Two of these lie under a drone's belly, and each joins a left and a right leg strut. The struts plug into the ends and are taken out for transport.

From the tube's middle:
- Clamps with a 22.1 mm bore, 16 mm wide, are bonded round it at ±96 mm. The belly is 13 mm above its axis.
- Each strut is a 20 mm tube, straight for its last 57 mm. A hole in its underside, 41 mm from its end, takes an M4 screw that comes up through the clamp at ±96 mm.
- The strut must stop by itself with its hole at the screw.

In a hard landing each strut's foot, 415 mm from the middle, is pushed up with 412 N, and nothing may bend for good. Wet grass and grit are normal. 300 a year.

The clamp is 96 mm from the middle, so the foot's 412 N has a lever of 319 mm and bends the tube with 131 N m. That calls for 7075-T6, good for about 500 MPa.

The stock is 22 mm drawn tube with a 1.5 mm wall, sawn to 220 mm. Each end is counterbored to 20.25 mm for the strut, 55 mm deep. The square floor stops the strut 55 mm from the middle, which brings its hole to 55 + 41 = 96 mm, in line with the screw. A long seat also lowers the forces between strut and tube.

The weakest section is at that floor, where 0.875 mm of wall is left. Its modulus is 295 mm³, so the stress is 445 MPa: elastic, but without much to spare. The 4.5 mm screw hole goes through the lower wall only, 14 mm from the end, where the bending is far smaller. Anodising protects the alloy from wet.

CAD program (CadQuery, mm):

```python
"""Cross tube."""

import cadquery as cq

M4_CLEAR = 4.5
CROSS_D = 22
CROSS_L = 220
CROSS_WALL = 1.5
STRUT_TOP_X = 55
STRUT_SEAT, STRUT_SEAT_L = 20.25, CROSS_L / 2 - STRUT_TOP_X  # its floor stops the strut with the lock hole at the wing screw
LOCK_X = 96

cross = (
    cq.Workplane("YZ")
    .circle(CROSS_D / 2)
    .circle(CROSS_D / 2 - CROSS_WALL)
    .extrude(CROSS_L / 2, both=True)
    .faces(">X").workplane().hole(STRUT_SEAT, STRUT_SEAT_L)
    .faces("<X").workplane().hole(STRUT_SEAT, STRUT_SEAT_L)
)
lock_holes = (
    cq.Workplane("XY")
    .pushPoints([(-LOCK_X, 0), (LOCK_X, 0)])
    .circle(M4_CLEAR / 2)
    .extrude(-CROSS_D)
)

result = cross.cut(lock_holes)
```
